This is the main body of the right wing of a hand-launched drone with 1,000 mm span, 6,000 a year. Distances are from the centreline, stations from the nose. The root is at 56 mm: leading edge at station 231, trailing edge at 400, 22.5 mm thick, flat below. In a pull-up it lifts 38 N, of which 15 N acts outside 297 mm, with a lever of 91 mm. It takes a 10 mm carbon tube from 58 to 297 mm at station 281, and a 4 mm one from 61 to 394 mm at station 349. The 10 mm tube's centre lies 8.5 mm above the underside at the root, where a nylon fitting with a 2 mm web is let into the end face from station 269 to 346. A 9 g servo, 22.8 × 12.2 mm, lies with its shaft spanwise at station 316.5, its lugs at 231 mm and its arm at 245 mm. The aileron spans 183 to 437 mm, hinged at the top at station 370. Two servo plugs, 22 × 4.5 × 8 mm, must be reachable from below near the root. A separate cover, let in flush, can close the underside. Landings on grass will knock it about.

Foam that springs back suits these landings, and steam-moulded EPP gives the curved shape in one shot. In a firm grade a solid wing would be heavy, so I make a shell with a 3.4 mm wall and six ribs, open below. The cover, a glued foam panel, then closes it into a box, resting on a 2 mm ledge.

The carbon tube carries the bending as far as 297 mm. Outside it, 15 N × 91 mm = 1.4 N m is left for skins on average some 13 mm apart, 130 mm wide and 3.4 mm thick: about 0.24 MPa. That is close to the 0.3 MPa or so that firm EPP of 60 g/l bears in compression. But the 4 mm tube, with a 3 mm bore, runs on to 394 mm, and could take the whole 1.4 N m at some 330 MPa, well within the strength of pultruded carbon.

The flat underside lets every groove and pocket open downward and draw with the mould: both tubes, the servo with room for its arm, a slot for a screwdriver, the lead and the plugs. The foam stays solid round the servo. Behind station 370 a notch takes the aileron, with 1 mm at each end and a sloped lower edge for its travel.

The chord narrows from 169 mm to 125 mm at 441 mm, and the last 54 mm of the tip droops by 19°.

CAD program (CadQuery, mm):

```python
"""Right wing."""

import cadquery as cq
from math import atan2, degrees, hypot, radians, tan

WALL = 3.4
LINE_W, LINE_DEEP = 1.2, 0.3  # moulded panel lines
CENTRE_Z = 90.5
ROOT_X, TIP_X, TE_Y, TE_T = 56, 441, 400, 3  # trailing edge 3 thick
WING_Z, ANHEDRAL = CENTRE_Z, 0.8
WING = [(56, 231, 7, 22.5), (167, 232.5, 6.5, 22), (250, 234, 5.5, 21.5), (289, 237, 4.5, 20.5), (332, 244, 3.5, 19),
        (366, 251, 3, 17.5), (410, 264, 2.5, 15.5), (441, 275, 2.5, 13.5)]
KNEE, KNEE_T = 38, (12.5, 8.5)  # the straight wedge ahead of the trailing edge; thickness at root and tip
DROOP_X, DROOP_Z, DROOP = 446, 82.5, 19
WING_TIP = [(443, 276.5, 3, 16.5), (446, 279, 3, 17), (451, 283, 2.5, 13.5), (488, 315, 2, 8), (494, 324, 2, 6.5),
            (498, 338, 2, 5.5), (500, 356, 1.5, 4)]
SPAR_Y, SPAR_Z, SPAR_D, SPAR_END = 281, 99, 10, 297
REAR_SPAR_Y, REAR_SPAR_UP, REAR_SPAR_D, REAR_SPAR_END = 349, 5.5, 4, 394
SPAR_SLOTS, REAR_SLOTS = (81, 88), (90, 100)  # first place and pitch of the slots under the spars, which also vent the wing
PANEL_NOSE, PANEL_LEDGE = 8, 2  # the glued panel that closes the wing's underside
PANEL = [(411.8, 272), (417, 290), (433, 292), (435, 360.5), (178, 360.5), (178, 374), (ROOT_X, 374)]  # its outline, from the leading edge's outer end
WING_RIBS = (96.7, 155, 213.4, 298.7, 345, 392.3)
AILERON_X, AILERON_Y = (183, 437), 370
HINGE_GAP, HINGE_BEVEL, END_GAP = 1, 5.5, 1
TAPE_W = 14
TAPE_SINK = 0.1
WING_SERVO = (231, 316.5)
ARM_RECESS_X, ARM_RECESS = (237, 253), [(273, -1), (286, 4), (308, 11), (323, 11), (329, -1)]
DRIVER_GROOVE = 277
LEAD_Y, LEAD_W, LEAD_DEEP = 329, 2.4, 5
PLUG_POCKET = (95, 319, 338, 8)
TOP_LINES = [[(70, 358), (72, 288), (98, 263), (264, 263), (213, 358), (70, 358)],
             [(235, 358), (285, 265), (398, 286), (409, 314), (388, 356), (235, 358)],
             [(411, 262), (419, 289), (434, 294), (445, 274)], [(434, 294), (436, 362)]]
TOP_RING = (392, 310, 6)
FITTING_Y = (269, 346)
FITTING_WEB = 2
SERVO_L, SERVO_W, SERVO_UP, SERVO_DOWN, SERVO_AXIS = 22.8, 12.2, 6.8, 15.9, 6.1
SERVO_EARS = 32.3
SERVO_EAR_T = 2.5
SERVO_BOSS = 11.6
SERVO_BOSS_H = 4
ARM_Z = 13.5
ARM_T = 1.5


def fair(rows, at):
    """The row at a station, on smooth curves that pass through the rows and never overshoot them."""
    k = min(max(sum(r[0] <= at for r in rows) - 1, 0), len(rows) - 2)
    step = rows[k + 1][0] - rows[k][0]
    t, row = (at - rows[k][0]) / step, [at]
    for i in range(1, len(rows[0])):
        rates = [(b[i] - a[i]) / (b[0] - a[0]) for a, b in zip(rows, rows[1:])]
        slopes = [rates[0], *(2 * p * q / (p + q) if p * q > 0 else 0 for p, q in zip(rates, rates[1:])), rates[-1]]
        row.append((1 + 2 * t) * (1 - t) ** 2 * rows[k][i] + t * (1 - t) ** 2 * step * slopes[k]
                   + t * t * (3 - 2 * t) * rows[k + 1][i] + t * t * (t - 1) * step * slopes[k + 1])
    return row


def between(a, b, at):
    """The value at a station on the straight line through two (station, value) points."""
    return a[1] + (b[1] - a[1]) * (at - a[0]) / (b[0] - a[0])


def spaced(first, last, count):
    return [first + (last - first) * k / (count - 1) for k in range(count)]


def block(x0, x1, y0, y1, z0, z1, plane="XY"):
    return cq.Workplane(plane).transformed(offset=(x0, y0, z0)).box(x1 - x0, y1 - y0, z1 - z0, centered=False)


def side_prism(outline, x0, x1):
    """An outline (y, z) drawn out across the aircraft."""
    return cq.Workplane("YZ", origin=(x0, 0, 0)).polyline(outline).close().extrude(x1 - x0)


def plan_prism(outline, z0, z1):
    return cq.Workplane("XY", origin=(0, 0, z0)).polyline(outline).close().extrude(z1 - z0)


def ruled(*outlines):
    wires = [cq.Wire.makePolygon([cq.Vector(*p) for p in o], close=True) for o in outlines]
    return cq.Workplane(obj=cq.Solid.makeLoft(wires, True))


def bands(lines, width):
    """Narrow bands along lines of points."""
    sketch = cq.Sketch()
    for line in lines:
        for a, b in zip(line, line[1:]):
            sketch = sketch.push([((a[0] + b[0]) / 2, (a[1] + b[1]) / 2)]).rect(
                hypot(b[0] - a[0], b[1] - a[1]) + width / 2, width, angle=degrees(atan2(b[1] - a[1], b[0] - a[0])))
    return sketch.reset()


def foil_side(x, nose, crest, knee, tail):
    """One side of a section as (y, z): a round nose, a crest and a straight run from the knee to the tail."""
    run, rise, fall = crest[0] - nose[0], crest[1] - nose[1], (knee[0] - crest[0]) / 3
    slope = (tail[1] - knee[1]) / (tail[0] - knee[0])
    curves = [[nose, (nose[0], nose[1] + 0.5 * rise), (nose[0] + 0.4 * run, crest[1]), crest],
              [crest, (crest[0] + fall, crest[1]), (knee[0] - fall, knee[1] - fall * slope), knee]]
    return [*(cq.Edge.makeBezier([cq.Vector(x, *p) for p in c]) for c in curves),
            cq.Edge.makeLine(cq.Vector(x, *knee), cq.Vector(x, *tail))]


def foil(top, under):
    return cq.Wire.assembleEdges([*top, cq.Edge.makeLine(top[-1].endPoint(), under[-1].endPoint()), *reversed(under)])


def wing_under(x):
    if x <= TIP_X:
        return WING_Z - (x - ROOT_X) * tan(radians(ANHEDRAL))
    if x < DROOP_X:
        return between((TIP_X, wing_under(TIP_X)), (DROOP_X, DROOP_Z), x)
    return DROOP_Z - (x - DROOP_X) * tan(radians(DROOP))


def knee_thickness(x):
    return between((ROOT_X, KNEE_T[0]), (TIP_X, KNEE_T[1]), x)


def wing_section(x, edge, nose, thick):
    low, chord = wing_under(x), TE_Y - edge
    knee_y = TE_Y - min(KNEE, chord / 3)
    knee_t = knee_thickness(x) if x <= TIP_X else TE_T + (thick - TE_T) * 0.55
    return foil(
        foil_side(x, (edge, low + nose), (edge + 0.3 * chord, low + thick), (knee_y, low + knee_t), (TE_Y, low + TE_T)),
        foil_side(x, (edge, low + nose), (edge + 0.18 * chord, low), (knee_y, low), (TE_Y, low)))


def wing_skin():
    rows = [fair(WING, x) for x in spaced(ROOT_X, TIP_X, 12)]
    return cq.Workplane(obj=cq.Solid.makeLoft([wing_section(*row) for row in rows]))


def wing_top(x, y):
    """Height of the wedge ahead of the trailing edge."""
    return wing_under(x) + between((TE_Y, TE_T), (TE_Y - KNEE, knee_thickness(x)), y)


def tape_seat():
    """The shallow seat for the hinge tape, along the aileron's hinge line."""
    a, b = (cq.Vector(x, AILERON_Y, wing_top(x, AILERON_Y) - TAPE_SINK) for x in AILERON_X)
    middle, along = (a + b) * 0.5, b - a
    back = cq.Vector(0, 1, wing_top(middle.x, AILERON_Y + 1) - wing_top(middle.x, AILERON_Y))
    seat = cq.Workplane(cq.Plane(middle, along, along.cross(back))).box(
        along.Length + 4, TAPE_W, 3, centered=(True, True, False))
    return seat.intersect(block(AILERON_X[0] - END_GAP, AILERON_X[1] + END_GAP, 0, 500, 0, 130))


def aileron_cut_out():
    """What the panel loses to it, with the V-groove under the hinge."""
    outlines = []
    for x in (AILERON_X[0] - END_GAP, AILERON_X[1] + END_GAP):
        front, chin = AILERON_Y - HINGE_GAP / 2, AILERON_Y - HINGE_BEVEL
        high, low = wing_top(x, front), wing_under(x)
        outlines.append([(x, front, high + 3), (x, front, high - 1), (x, chin - 0.5, low - 0.5),
                         (x, chin - 0.5, low - 3), (x, front + 60, low - 3), (x, front + 60, high + 3)])
    return ruled(*outlines)


WING_SERVO_PLANE = cq.Plane((*WING_SERVO, wing_under(WING_SERVO[0]) + SERVO_W / 2), (0, 1, 0), (1, 0, 0))


def servo_pocket(plane):
    """Open downward; y is up in the servo's frame."""
    front, rear, ear = SERVO_AXIS - SERVO_L, SERVO_AXIS, (SERVO_EARS - SERVO_L) / 2
    low, high = -SERVO_W, SERVO_W / 2
    return [block(front, rear, low, high, -SERVO_DOWN, SERVO_UP, plane),
            block(front - ear, rear + ear, low, high, 0, SERVO_EAR_T, plane),
            block(-SERVO_BOSS + 1, rear, low, high, 0, SERVO_UP + SERVO_BOSS_H + 0.5, plane),
            block(-6, 6, low, 4.5, 0, ARM_Z + ARM_T + 3, plane)]


def wing_spars():
    """Ends and diameter of the two carbon tubes in a wing."""
    x0, x1 = ROOT_X + FITTING_WEB, REAR_SPAR_END
    return [((x0, SPAR_Y, SPAR_Z), (SPAR_END, SPAR_Y, SPAR_Z), SPAR_D),
            ((x0 + WALL, REAR_SPAR_Y, wing_under(x0 + WALL) + REAR_SPAR_UP), (x1, REAR_SPAR_Y, wing_under(x1) + REAR_SPAR_UP), REAR_SPAR_D)]


def spar_groove(a, b, d):
    """Open downward, with a round floor."""
    way = cq.Vector(*b) - cq.Vector(*a)
    across = cq.Plane(a, (0, 1, 0), way)
    return cq.Workplane(across).center(0, -10).slot2D(20 + d, d, 90).extrude(way.Length)


def wing_pockets():
    """Pockets, grooves and slots that the mould's lower half forms in a wing."""
    low, z = wing_under(WING_SERVO[0]), WING_Z - 5
    recess = (
        cq.Workplane("XY", origin=(sum(ARM_RECESS_X) / 2, (ARM_RECESS[0][0] + ARM_RECESS[-1][0]) / 2, z))
        .rect(ARM_RECESS_X[1] - ARM_RECESS_X[0], ARM_RECESS[-1][0] - ARM_RECESS[0][0] - 2)
        .extrude(20)
        .edges("|Z").fillet(5)
        .intersect(side_prism([(y, low + up) for y, up in ARM_RECESS], 200, 300))
    )
    x0, y = ARM_RECESS_X[1] - 1, WING_SERVO[1]
    driver = ruled([(x0, y - 2.5, z), (x0, y + 2.5, z), (x0, y + 2.5, low + 7), (x0, y - 2.5, low + 7)],
                   [(DRIVER_GROOVE, y - 1, z), (DRIVER_GROOVE, y + 1, z), (DRIVER_GROOVE, y + 1, low - 0.5), (DRIVER_GROOVE, y - 1, low - 0.5)])
    end, y0, y1, deep = PLUG_POCKET
    servo_x = WING_SERVO[0] - SERVO_DOWN
    lead_way = block(0, SERVO_AXIS + 7, -SERVO_W, 2, -SERVO_DOWN, 7 - SERVO_DOWN, WING_SERVO_PLANE)
    return [recess, driver, *servo_pocket(WING_SERVO_PLANE), lead_way,
            plan_prism([(ROOT_X, y0), (end - 4, y0), (end, y0 + 4), (end, y1 - 4), (end - 4, y1), (ROOT_X, y1)], z, WING_Z + deep),
            block(end - 1, servo_x + 3, LEAD_Y - LEAD_W / 2, LEAD_Y + LEAD_W / 2, z, wing_under(end) + LEAD_DEEP),
            *(block(x - 0.8, x + 0.8, SPAR_Y - 4.5, SPAR_Y + 4.5, z, SPAR_Z - 2) for x in (SPAR_SLOTS[0] + k * SPAR_SLOTS[1] for k in range(3))),
            *(block(x - 0.9, x + 0.9, REAR_SPAR_Y - 2.8, REAR_SPAR_Y + 2.8, z - 5, wing_under(x) + REAR_SPAR_UP) for x in (REAR_SLOTS[0] + k * REAR_SLOTS[1] for k in range(4)))]


def panel_outline():
    return [*((x, edge + PANEL_NOSE) for x, edge, *_ in WING if x < PANEL[0][0] - 5), *PANEL]


def panel_space(skin):
    """The panel's outline, up to a wall's thickness over the wing's underside."""
    return plan_prism(panel_outline(), 70, WING_Z + 6.2).cut(skin.translate((0, 0, WALL)))


SERVO_BLOCK_END = ARM_RECESS_X[1] + WALL  # solid round the servo's pocket


def wing_rooms(skin):
    """The rooms between the wing's ribs, up to a wall's thickness under its top."""
    lead, tube = LEAD_W / 2 + WALL, SPAR_D / 2 + WALL
    solids = [
        *((x - WALL / 2, x + WALL / 2, 200, TE_Y) for x in WING_RIBS),
        (ROOT_X, ROOT_X + FITTING_WEB + WALL, 200, TE_Y),
        (ROOT_X, WING_RIBS[0], PLUG_POCKET[1] - WALL, PLUG_POCKET[2] + WALL),
        (WING_RIBS[0], WING_RIBS[2], LEAD_Y - lead, LEAD_Y + lead),
        (WING_RIBS[2], SERVO_BLOCK_END, SPAR_Y, LEAD_Y + lead),
        (WING_RIBS[2], WING_RIBS[3], SPAR_Y - tube, SPAR_Y + tube),
        (SERVO_BLOCK_END - 1, DRIVER_GROOVE - 8, WING_SERVO[1] - 6, WING_SERVO[1] + 6),
    ]
    rooms = (
        cq.Workplane("XY", origin=(0, 0, 70))
        .polyline(panel_outline()).close()
        .offset2D(-PANEL_LEDGE, "intersection")
        .extrude(60)
    )
    for solid in solids:
        rooms = rooms.cut(block(*solid, 60, 140))
    return rooms.intersect(skin.translate((0, 0, -WALL)))


def make_left_wing():
    skin = wing_skin()
    top_lines = (
        bands(TOP_LINES, LINE_W)
        .push([TOP_RING[:2]])
        .circle(TOP_RING[2] + LINE_W / 2)
        .circle(TOP_RING[2] - LINE_W / 2, mode="s")
        .reset()
        .clean()
    )
    lines = (
        cq.Workplane("XY", origin=(0, 0, WING_Z - 1))
        .placeSketch(top_lines)
        .extrude(30)
        .cut(skin.translate((0, 0, -LINE_DEEP)))
    )
    tip = cq.Solid.makeLoft([wing_section(*row) for row in (WING[-1], *WING_TIP)], True)  # drooped tip
    wing = (
        skin.cut(lines)
        .union(cq.Workplane(obj=tip))
        .cut(aileron_cut_out())
        .cut(tape_seat())
        .cut(block(ROOT_X - 1, ROOT_X + FITTING_WEB, *FITTING_Y, 80, 130))
        .cut(panel_space(skin))
        .cut(wing_rooms(skin))
    )
    for pocket in wing_pockets():
        wing = wing.cut(pocket)
    for spar in wing_spars():
        wing = wing.cut(spar_groove(*spar))
    return wing


def make_right_wing():
    return make_left_wing().mirror("YZ")


result = make_right_wing()
```
